This is the underside of a palm-sized indoor quadcopter: it carries the battery, closes the motor pods and lands on the floor. Datum is the floor, under the craft's centre.

The upper shell meets it at z 8.3, waist 20.6, flanks hollow at radius 16.3. Each of its pods, at x, y = ±16.5, offers an outward barb: 5.75 radius on a 5.45 wall, ±16.5° wide, top at z 9.75. On the -x flank the upper shell's rim has a notch for the switch lever, 3.7 wide at the seam and 3.4 at its top, z 10.85; this part must close it up to z 9.35. Motors are 6 mm across with their ends at z 2.1; two 0.4 mm leads leave each toward the body and rise to the board. The board's underside is at z 10.8, with holes at x, y = ±9.9 for 1.2 x 6 screws with 2.3 mm heads, driven from below to z 14.2. The cell is 14 x 18 x 7.5, edges rounded 3, top at z 9.45, and wants air. Lamps inside the arms must show through. We need 200,000 a year.

White ABS lets the lamps glow through a 0.95 mm wall, and injection moulding forms all the pod details in one shot. I keep every feature open up or down, so the tool needs no slides.

The belly is a flat-bottomed trough with its floor at z 1.95 under the cell. Two rows of four slots, 1.6 mm wide, let in air along its rounded sides. Each motor stands in a 6.1 mm cup on three feet. The fourth side is left for a 1.6 mm lead channel, with a funnel at its mouth that gathers the wires as the shell closes.

Outside each cup a loop rises on two legs. The legs are 0.7 mm thick so that they spring the 0.25 mm over the barb; the loop is 1.0 mm so that it fills. Screw heads seat at z 8.2 at the top of 2.5 mm wells, which brings a 6 mm screw to z 14.2, and posts above them carry the board.

CAD program (build123d, mm):

```python
"""Lower shell."""

import functools
import math
from build123d import *

SHAFT_PITCH = 33
POD_REACH = SHAFT_PITCH / math.sqrt(2)
SEAM_Z = 8.3
WALL = 0.95
DRAFT, SHUT_OFF = 0.7, 3
WAIST, FLANK_R = 20.6, 16.3
FLANK_CENTRE = WAIST / 2 + FLANK_R
ARM_END = 22
KEEL_Z, BELLY_HALF_W, BELLY_LEAN, BILGE_R = 1, 9.35, 20, 4.5
BELLY_END_ROWS = [(0.5, 200), (2, 35), (3.5, 22), (5, 18), (6.5, 16.7), (8, FLANK_R), (9.5, FLANK_R)]  # height, and radius of the front and rear flanks there
ARM_UNDER_Z, BELLY_BLEND_R, CHINE_R = 6.4, 3, 1.3
VENT_W, VENT_PITCH, VENT_FROM, VENT_LENGTHS = 1.6, 3.1, 5.2, (4.3, 3.8, 3.8, 4.3)
MOTOR_Z = 2.1
RING_R, RING_TOP = 4.25, 12.9
COLLAR_HOLE = 3.7
POD_EDGE_R = 0.3
LEAD_IN = 0.3
MOUNT_R = 5.45
BARB_TOP = 9.75
CUP_R, CUP_Z = 3.97, 1.1
BOWL_Z, BOWL_R = 6.2, 1.2  # where the cup swells to the ring's size
CUP_BORE, CUP_FLOOR = 6.1, MOTOR_Z - 0.1
NOTCH_W, NOTCH_TOP, NOTCH_R = 1.4, 3, 2.9
FOOT_HALF, FOOT_T, SOLE_RIB_Z = 15, 1, 0.6
CLIP_LEG_T, CLIP_T = 0.7, 1  # the legs spring; loop and root are thicker, so that they fill
CLIP_R0 = MOUNT_R + 0.05
CLIP_R1 = CLIP_R0 + CLIP_T
CLIP_HALF, CLIP_WINDOW_HALF, CLIP_Z, CLIP_TOP, CLIP_PLAY = 32, 19, 5.5, 10.8, 0.05
CHANNEL_W, CHANNEL_R, CHANNEL_Z, CHANNEL_FLOOR, CHANNEL_FUNNEL = 1.6, 3.6, 1.45, 0.6, 0.6  # way of the motor leads
BOARD_Z = 10.8
SCREW_HOLE = 1.4
SCREW_REACH = 14
SCREW_SEAT_Z = 8.2
WELL_D, WELL_BOSS_D, POST_D = 2.5, 4, 3.3
SWITCH_SIZE = (2.6, 6.7, 1.4)
LEVER_Z = BOARD_Z - SWITCH_SIZE[2] / 2
LEVER_GAP_W, LEVER_GAP_H = 3.4, 1.5
UP = (Align.CENTER, Align.CENTER, Align.MIN)


def pods(reach=POD_REACH):
    """The four places on the diagonals, each with its +x outward."""
    return PolarLocations(reach, 4, start_angle=45)


def polar(r, angle):
    return r * math.cos(math.radians(angle)), r * math.sin(math.radians(angle))


def lean(height, angle=DRAFT):
    return height * math.tan(math.radians(angle))


def turned(*profile, round_at=(), radius=POD_EDGE_R):
    """A profile of (r, z) points revolved about z; round_at lists the corners to round."""
    with BuildPart() as part:
        with BuildSketch(Plane.XZ.rotated((0, 0, 170))) as section:
            Polygon(*profile, align=None)
            if round_at:
                fillet([section.vertices().sort_by_distance(profile[k])[0] for k in round_at], radius)
        revolve(axis=Axis.Z)
    return part.part


def sector(r0, r1, half, z0, z1, draft=DRAFT):
    """A piece of a ring, half degrees to each side of +x, that narrows from z0 toward z1."""
    with BuildPart() as part:
        with BuildSketch(Plane((0, 0, z0), x_dir=(1, 0, 0), z_dir=(0, 0, z1 - z0))):
            Polygon((0, 0), polar(2 * r1, -half), polar(2 * r1, half), align=None)
            Circle(r1, mode=Mode.INTERSECT)
            Circle(r0, mode=Mode.SUBTRACT)
        extrude(amount=abs(z1 - z0), taper=draft)
    return part.part


def wedge(half, z0, z1, draft=DRAFT):
    """What trims a ring of a pod to half degrees each side, with draft."""
    return sector(COLLAR_HOLE / 2, 2 * RING_R, half, z0, z1, draft)


def edges_between(first, second):
    """The edges that a face of the first list shares with one of the second."""
    others = [edge for face in second for edge in face.edges()]
    return [edge for face in first for edge in face.edges() if any(edge.is_same(other) for other in others)]


def belly_end(inset):
    """What shapes the rear flank: hollow like the upper shell's at the seam, and nearly straight at the keel."""
    half = FLANK_R - 0.8
    with BuildPart() as scoop:
        for z, radius in BELLY_END_ROWS:
            waist, r = WAIST / 2 - inset - lean(SEAM_Z - z, 1), radius + inset
            side = waist + r - math.sqrt(r**2 - half**2)
            with BuildSketch(Plane.XY.offset(z)):
                with BuildLine():
                    ThreePointArc((-half, side), (0, waist), (half, side))
                    Polyline((half, side), (half, FLANK_CENTRE), (-half, FLANK_CENTRE), (-half, side))
                make_face()
        loft()
    return scoop.part


@functools.cache
def belly(inset=0.0):
    """The lower body: flat arms, and a flat-bottomed trough for the cell that runs from the front flank to the rear one."""
    flank_r, flare = FLANK_R + inset, lean(SEAM_Z, 1)
    keel_z, arm_z, corner = KEEL_Z + inset, ARM_UNDER_Z + inset, lean(inset, 45 - BELLY_LEAN / 2)
    rim, keel = BELLY_HALF_W - corner, BELLY_HALF_W - lean(ARM_UNDER_Z - KEEL_Z, BELLY_LEAN) - corner
    half = [(keel, keel_z), (rim, arm_z), (POD_REACH, arm_z), (POD_REACH, RING_TOP)]
    end = belly_end(inset)
    with BuildPart() as body:
        with BuildSketch(Plane.XZ) as section:
            Polygon(*half, *[(-x, z) for x, z in reversed(half)], align=None)
            fillet(section.vertices().filter_by(lambda v: abs(abs(v.X) - rim) < 0.01), BELLY_BLEND_R + inset)
            fillet(section.vertices().group_by(Axis.Y)[0], BILGE_R - inset)
        extrude(amount=POD_REACH, both=True)
        Cylinder(ARM_END, SEAM_Z + inset, align=UP, mode=Mode.INTERSECT)
        with PolarLocations(FLANK_CENTRE, 2):
            Cone(flank_r + flare, flank_r - flare, 2 * SEAM_Z, align=UP, mode=Mode.SUBTRACT)
        with PolarLocations(0, 2):
            add(end, mode=Mode.SUBTRACT)
        flanks = body.faces().filter_by(lambda face: face.geom_type in (GeomType.CONE, GeomType.BSPLINE))
        underside = [face for face in body.faces() if face not in flanks and face.normal_at().Z < -0.1]
        fillet(edges_between(underside, flanks), CHINE_R - inset)
    return body.part


def foot_notches():
    """Four notches in the rim of a cup's floor."""
    with BuildPart() as notch:
        with BuildSketch(Plane.XY.offset(NOTCH_TOP)):
            with Locations((NOTCH_R, 0)):
                Rectangle(2 * WALL, NOTCH_W - 0.1, align=(Align.MIN, Align.CENTER))
        extrude(amount=-NOTCH_TOP, taper=-SHUT_OFF)
    return [Rot(0, 0, angle) * notch.part for angle in (45, 135, -135, -45)]


@functools.cache
def clip_window():
    return sector(CLIP_R0 - 0.2, CLIP_R1 + 0.2, CLIP_WINDOW_HALF, SEAM_Z, BARB_TOP + CLIP_PLAY, SHUT_OFF)


@functools.cache
def clip_legs():
    """The two legs of a clip, from the cup up to the seam, and the gaps behind them that let them spring."""
    half, floor = (CLIP_HALF - CLIP_WINDOW_HALF) / 2, CLIP_Z + CLIP_T
    flare, back = lean(SEAM_Z - floor), CLIP_R0 + CLIP_LEG_T
    ring = turned((CUP_R - 0.5, SEAM_Z), (CUP_R - 0.5, CLIP_Z), (back - lean(SEAM_Z - CLIP_Z), CLIP_Z), (back, SEAM_Z - 1), (CLIP_R1, SEAM_Z))
    leg = ring & wedge(half, SEAM_Z, CLIP_Z, SHUT_OFF)
    gap = turned((RING_R + 0.01, SEAM_Z), (RING_R + 0.01 + flare, floor), (CLIP_R0 - flare, floor), (CLIP_R0, SEAM_Z), round_at=(1, 2))
    places = [Rot(0, 0, side * (CLIP_HALF - half)) for side in (1, -1)]
    return [place * (leg - gap) for place in places], [place * (leg & gap) for place in places]


def lead_channel(grow=0.0, top=SEAM_Z):
    """The groove for a motor's leads, across the cup's floor and up its inner side; grown, the wall round it."""
    bottom = CHANNEL_Z - min(grow, CHANNEL_FLOOR)
    with BuildPart() as channel:
        with BuildSketch(Plane.XY.offset(bottom)):
            with Locations((grow, 0)):
                RectangleRounded(CHANNEL_R + 2 * grow, CHANNEL_W + 2 * grow, 0.4 + grow, align=(Align.MAX, Align.CENTER))
        extrude(amount=top - bottom, taper=-DRAFT)
    return channel.part


def lead_funnel():
    """The groove's mouth in the arm's floor, which gathers the leads as the shell closes over them."""
    with BuildPart() as funnel:
        with BuildSketch(Plane.XY.offset(ARM_UNDER_Z)):
            RectangleRounded(CHANNEL_R, CHANNEL_W, 0.4, align=(Align.MAX, Align.CENTER))
        extrude(amount=WALL + 0.1, taper=-math.degrees(math.atan(CHANNEL_FUNNEL / WALL)))
    return funnel.part


def lower_pod():
    """The cup under a motor, with three feet and the loop of the clip."""
    legs, _ = clip_legs()
    foot = sector(CUP_R - FOOT_T, CUP_R, FOOT_HALF, CUP_Z, 0)
    with BuildPart() as loop:
        add(turned((CLIP_R0, SEAM_Z), (CLIP_R1, SEAM_Z), (CLIP_R1 - 0.025, CLIP_TOP), (CLIP_R0 + 0.25, CLIP_TOP), (CLIP_R0 + 0.02, CLIP_TOP - 0.4)))
        add(wedge(CLIP_HALF, SEAM_Z, CLIP_TOP + 1), mode=Mode.INTERSECT)
        fillet(loop.edges().filter_by(GeomType.LINE).group_by(Axis.Z)[-1], POD_EDGE_R)
        add(clip_window(), mode=Mode.SUBTRACT)
    with BuildPart() as pod:
        add(turned((0, CUP_Z), (CUP_R, CUP_Z), (CUP_R + lean(BOWL_Z - CUP_Z), BOWL_Z), (RING_R - 0.02, BOWL_Z + 0.4), (RING_R, SEAM_Z), (0, SEAM_Z), round_at=(3,), radius=BOWL_R))
        with PolarLocations(0, 3, start_angle=-90, angular_range=270):
            add(foot)
        with BuildSketch(Plane.XY.offset(SOLE_RIB_Z)):
            Rectangle(WALL, 2 * CUP_R - WALL)
            Rectangle(CUP_R - WALL / 2, WALL, align=(Align.MIN, Align.CENTER))
        extrude(amount=CUP_Z - SOLE_RIB_Z, taper=-SHUT_OFF)
        add(lead_channel(WALL, ARM_UNDER_Z + WALL / 2))
        add(legs)
        add(loop.part)
    return pod.part


with BuildPart() as fittings:
    with BuildSketch(Plane.XY.offset(SEAM_Z)):  # the screw wells, joined to both walls of their arms
        with pods(SCREW_REACH):
            Circle(WELL_BOSS_D / 2 + 0.25)
            Rectangle(WELL_D, 3 * WELL_BOSS_D)
    extrude(amount=-SEAM_Z, taper=-DRAFT)
    add(belly(WALL / 2), mode=Mode.INTERSECT)
post = turned((0, SEAM_Z), (WELL_BOSS_D / 2, SEAM_Z), (WELL_BOSS_D / 2 - 0.02, SEAM_Z + 0.6), (POST_D / 2 + 0.02, SEAM_Z + 1), (POST_D / 2, BOARD_Z), (0, BOARD_Z))
well = turned((0, KEEL_Z), (WELL_D / 2 + lean(SCREW_SEAT_Z - KEEL_Z), KEEL_Z), (WELL_D / 2, SCREW_SEAT_Z), (SCREW_HOLE / 2, SCREW_SEAT_Z), (SCREW_HOLE / 2, BOARD_Z), (0, BOARD_Z))
tongue = sector(FLANK_R, FLANK_R + WALL, math.degrees(LEVER_GAP_W / 2 / (FLANK_R + WALL)), SEAM_Z, LEVER_Z - LEVER_GAP_H / 2)
mouth = CUP_BORE / 2 + lean(SEAM_Z - CUP_FLOOR)
bore = turned((0, CUP_FLOOR), (CUP_BORE / 2, CUP_FLOOR), (mouth, SEAM_Z - LEAD_IN), (mouth + LEAD_IN / 2, SEAM_Z), (0, SEAM_Z)) + [lead_channel(), lead_funnel(), *foot_notches()]
pod = lower_pod()
with BuildPart() as shell:
    add(belly())
    with pods():
        add(pod)
    add(belly(WALL), mode=Mode.SUBTRACT)
    add(fittings.part)
    with Locations((-FLANK_CENTRE, 0)):  # closes the notch under the switch lever
        add(tongue)
    with pods():
        add(bore, mode=Mode.SUBTRACT)
    with pods(SCREW_REACH):
        add(post)
        add(well, mode=Mode.SUBTRACT)
    with BuildSketch():
        for k, length in enumerate(VENT_LENGTHS):
            with GridLocations(2 * VENT_FROM + length, 0, 2, 1), Locations((0, (k - 1.5) * VENT_PITCH)):
                SlotOverall(length + 2 * lean(SEAM_Z / 2), VENT_W + 2 * lean(SEAM_Z / 2))
    extrude(amount=SEAM_Z - 0.5, taper=DRAFT, mode=Mode.SUBTRACT)

result = shell.part
```
